On a round circuit board in a robot joint, two wire bundles 3.7 mm thick need anchoring with cable ties 2.5 mm wide and 1 mm thick, so that a pull of up to 10 N never reaches their plugs. Taking the joint's axis and the board's top as zero, one bundle rises along the axis and the other runs down past the board's edge at x = 36 mm; a ring of 22.3 mm radius turns round the axis up to 9 mm high, the cap leaves 30 mm of height, and two M3 screws that also hold the board stand at x = 30.4, y = ±30.4 mm. The yearly need is 9,000.

The part has to reach over the turning ring from screws that stand outside it. Two hollow legs lift a 3 mm thick T to between 15 and 18 mm, 6 mm clear of the ring. Long M3 screws go down through the legs.

A bridge stands at each end of the T's stem, with its end face close beside a bundle. The tie passes through an eye 1.8 mm long and 3.2 mm high and draws the wires against that face. The bridges end at 22.8 mm, well under the cap.

PA6-GF30 is stiff enough for the overhang: 10 N on the axis, 26 mm from the arms, gives 260 / 11.1 = 23 MPa in the 7.4 × 3 mm stem. At this volume it is moulded. The pins that form the eyes rise through the stem from below, so the tool needs no slides. Bridges and eyes have 3° of draft.

The model, in build123d:

```python
"""Large wire guide."""

import math
from functools import cache
from build123d import *

class Sizes:
    """A named set of sizes."""

    def __init__(self, **sizes):
        self.__dict__.update(sizes)


LARGE_SEAM = Sizes(R=57, lip=11, bore=51.5, wall=7, screw=(4, 10))
LARGE_BUS = ("+48V", "GND", "+48V", "BUS_A", "GND", "+48V", "GND", "BUS_B")
LARGE = Sizes(
    name="Large", seam=LARGE_SEAM, R=57, front=-64, mouth=-69, neck=71, blend=20, wall=2.7,
    rim=43, slope=17, top=71, skirt=55.5, skirt_draft=5, edge=9, bead=56,
    cap_circle=49, cap_screws={90: 25, 180: 40, 270: 25, 0: 10},  # angle: screw length
    web=4.5, hub_drop=6, rib=7, window=(32, -8, 44), notch=18, post_circle=43, posts=(45, 135, 225, 315),
    gear_r=55, gear_back=-24, brim=3.3, race_front=-45, gear_face=-58, ring_r=42.5, cup_r=31.5,
    gear_circle=51, gear_angles=range(15, 360, 30), gear_screw=(4, 30), ring_circle=38.5, ring_screws=16, ring_screw=(4, 16),
    flange_web=10, collar=53, tube=(6.5, 8.5), tube_bearing=(7.5, 10.5, 4), bearing=(15, 21, 7), inner_ring=16.9, seal=(15, 18.5, 4), nose_seal=(13, 17, 4), land=1.5,
    shaft_bore=10, shaft_end=13, flats=12, press=0.02, clip=(12.45, 1.2), stator=(25, 38), stack=(-14, 12), winding=4, yoke=2.9, slots=18, rotor=(16.5, 24.5), poles=16,
    can_top=19.5, deck=23, star=29, arms=6, encoder=20, nonius=22.25, reader=18.4, brake_angle=157.5, preload=180,
    lining=20, shim=18.5, disc_spring=Sizes(thick=0.55, free=1.4, fitted=0.7, force=154), guide=18, nose=8,
    board_r=48.5, plug="MR30", plug_h=18, bus=LARGE_BUS, bundle=1.85, loops=(44, 44),
    neck_plug=(19.5, 25), shaft_plug=(2, 29), wrist_plug=(-12.5, 27), motor_plug=(0, -36.5),
    gauge="AWG22", motor_gauge="AWG16", bus_amps=12, motor_amps=9, rated=120, peak=150)  # the motor's 1.5 N m at 101:1 and 80%
WIRE_GUIDE = Sizes(thick=3, width=6.4, thread=7)  # thread: what its screws have left for board and pillar
TIE_BRIDGE = Sizes(length=6.4, width=3, height=4.8, eye=(1.8, 3.2), draft=3)  # for a 2.5 x 1 cable tie
BASED = (Align.CENTER, Align.CENTER, Align.MIN)


def tan(degrees):
    return math.tan(math.radians(degrees))


def polar(r, degrees, z=0):
    return Vector(r * math.cos(math.radians(degrees)), r * math.sin(math.radians(degrees)), z)


def notch_floor(m):
    """Where the board's notch for the neck's wires ends."""
    return m.stator[1] + 4 - m.notch / 2


def guide_legs(m):
    return [polar(m.post_circle, a) for a in (m.posts[0], m.posts[-1])]


def tie_bridges(m):
    """x of the wire guide's two bridges: beside the axis, and at the board's notch."""
    return m.bundle + 0.3 + TIE_BRIDGE.length / 2, notch_floor(m) + 1 - TIE_BRIDGE.length / 2


def bridge_block(m, x, length, low, high):
    """A tie bridge, or the core pin that rises through the guide to form its eye; heights from the guide's top."""
    grown = -2 * low * tan(TIE_BRIDGE.draft)
    with BuildPart() as block:
        with BuildSketch(Plane((x, 0, m.guide + low))):
            Rectangle(length + grown, TIE_BRIDGE.width + grown)
        extrude(amount=high - low, taper=TIE_BRIDGE.draft)
    return block.part


def bridge_eyes(m):
    return [bridge_block(m, x, TIE_BRIDGE.eye[0], -WIRE_GUIDE.thick, TIE_BRIDGE.eye[1]) for x in tie_bridges(m)]


@cache
def make_wire_guide(m):
    """It stands on two of the board's screws. Each bus harness is tied through the eye of a bridge, so that no twist or pull reaches its plug"""
    g, b, (inner, outer) = WIRE_GUIDE, TIE_BRIDGE, tie_bridges(m)
    fork, under = Vector(outer - b.length / 4, 0), m.guide - g.thick
    bridges, eyes = [bridge_block(m, x, b.length, 0, b.height) for x in (inner, outer)], bridge_eyes(m)
    with BuildPart() as guide:
        with BuildSketch(Plane.XY.offset(under)):
            for end in guide_legs(m):
                SlotCenterPoint((fork + end) / 2, end, g.width)
            with Locations(((inner + outer) / 2, 0)):
                RectangleRounded(outer - inner + b.length + 0.4, g.width + 1, 2)
        extrude(amount=g.thick)
        add(bridges)
        add(eyes, mode=Mode.SUBTRACT)
        with Locations(*guide_legs(m)):
            Cone(g.width / 2 - 0.3, g.width / 2 - 0.1, under, align=BASED)
            Cone(1.8, 1.6, m.guide, align=BASED, mode=Mode.SUBTRACT)
    return guide.part


result = make_wire_guide(LARGE)
```
